A household robot rests its nose on one small roller that trails in a swivelling fork.

Requirements, measured from the roller's centre:
- Rolling diameter 20 mm.
- Turns on a fixed, plain 3 mm steel pin through the centre.
- Runs between two fork cheeks at 7.3 mm to either side.
- Carries about 2 N, with knocks at door sills; travels at 0.3 m/s, which is about 290 rpm.
- Swivels on the spot without scuffing hard floors.
- Runs without grease among hair, grit and water.
- 100,000 are needed a year.

With only 2 N to carry, wear matters more than strength. PA6 runs dry on a steel pin and withstands grit. The bore is 3.16 mm, which leaves it free on the pin.

The hub is 14 mm long, for a steady hold on the pin and 0.3 mm of play at each cheek. The rim is 1 mm narrower, so only the small hub can rub on the fork. The tread is crowned by 0.6 mm toward its rounded edges: it touches near the middle and scuffs less as it swivels.

A solid roller would sink as it cools, so a 2 mm web joins the hub to a rim about 3 mm thick. The injection mould parts at the crown, where both halves release, and the gate lies on the web, 6 mm below the hub's end, where its stub touches neither floor nor fork.

CAD program (FreeCAD, mm):

```python
"""Caster roller."""

import math

import FreeCAD as App
import Part
from FreeCAD import Vector

CASTER_R = 10
CASTER_W = 14
CASTER_PIN = 3


def outline(*points):
    """A polygon; a third number rounds that corner."""
    corners = [Vector(p[0], 0, p[1]) for p in points]
    bends = []
    for i, p in enumerate(points):
        corner = corners[i]
        if len(p) == 3:
            r = p[2]
            back = (corners[i - 1] - corner).normalize()
            ahead = (corners[(i + 1) % len(corners)] - corner).normalize()
            angle = back.getAngle(ahead) / 2
            start = corner + back * (r / math.tan(angle))
            middle = corner + (back + ahead).normalize() * (r / math.sin(angle) - r)
            end = corner + ahead * (r / math.tan(angle))
            bends.append((start, middle, end))
        else:
            bends.append((corner,))
    edges = []
    for i, bend in enumerate(bends):
        edges.append(Part.LineSegment(bends[i - 1][-1], bend[0]).toShape())
        if len(bend) == 3:
            edges.append(Part.Arc(*bend).toShape())
    return Part.Face(Part.Wire(edges))


def turned(*profile):
    """The (radius, z) profile revolved about an upright axis."""
    return outline(*profile).revolve(Vector(0, 0, 0), Vector(0, 0, 1), 360)


half, bore = CASTER_W / 2, CASTER_PIN / 2 + 0.08
roller = turned((bore, -half), (3.4, -half), (3.5, -1), (7, -1), (7.1, 0.5 - half), (CASTER_R - 0.6, 0.5 - half, 1), (CASTER_R, 0), (CASTER_R - 0.6, half - 0.5, 1), (7.1, half - 0.5), (7, 1), (3.5, 1), (3.4, half), (bore, half))

result = roller
Part.show(result)
```
